A robot joint's housing and its rear cover end on two planes that aren't parallel. One part must fill the wedge between them and seal it.

- Both rims are round, 120 mm outside. The housing wall is 4.5 mm, the cover's 2.5 mm, flush outside.
- Heights from the housing rim's lowest point: the housing rim rises from 0 to 43 mm across the diameter, the cover's rim from 18 to 46 mm.
- Three M3 screws pull the plastic cover onto fixed stops, so the gap can't close further.
- The part stays with the cover when that is taken off.
- The housing rim is cast and painted, so not perfectly flat.
- IP54 against dust and splashes; the outside is visible.
- Needed: 100 a year.

The gap runs from 18 mm down to 3 mm, so neither sheet nor cord fills it. I mould a wedge-shaped ring in EPDM, in a simple two-part press mould.

The ring is as wide as the housing wall, from 111 to 120 mm across, and is glued to the cover. Squeezing that whole width would load three small screws and a plastic cover heavily, over about 1,630 mm². So the body stops 1.5 mm short of the housing rim, and only a lip along the outer edge touches it. The lip is 1.2 mm wide and 2.2 mm long, about 450 mm² in all.

The lip reaches 0.7 mm past the housing's plane. As the cover comes down on its stops, the lip and the body behind it are together squeezed by that much, which takes up unevenness in the cast rim. With the lip at the outside edge, no groove is left open there to collect dust.

CAD program (CadQuery, mm):

```python
"""Medium gasket, drawn in its place on the joint: z is the joint's axis, and the housing rim's lowest point is at x = -60, z = 84."""

import math
import cadquery as cq

SQUEEZE = 0.7
GASKET_LIP = (1.2, 2.2)  # squeezed by 10% where the gasket is high and by 27% where it is low

r = 60  # barrel
wall = 4.5
top = 144  # over the cap
rim = (84, 127)  # the housing's slanted rim, opposite the branch and over it
cap_rim = (102, 130)  # the same for the cap


def slant(heights, offset=0):
    """The space under a slanted rim, with the rim's plane offset along its normal."""
    low, high = heights
    slope = (high - low) / (2 * r)
    middle = (low + high) / 2 + offset * math.hypot(1, slope)
    x = r + 5
    return (
        cq.Workplane("XZ")
        .polyline([(-x, -5), (x, -5), (x, middle + slope * x), (-x, middle - slope * x)])
        .close()
        .extrude(x, both=True)
    )


lip_bore = cq.Workplane("XY").circle(r - GASKET_LIP[0]).extrude(top)

result = (
    cq.Workplane("XY")
    .circle(r)
    .circle(r - wall)
    .extrude(top)
    .intersect(slant(cap_rim))
    .cut(slant(rim, -SQUEEZE))
    .cut(lip_bore.intersect(slant(rim, GASKET_LIP[1] - SQUEEZE)))
)
```
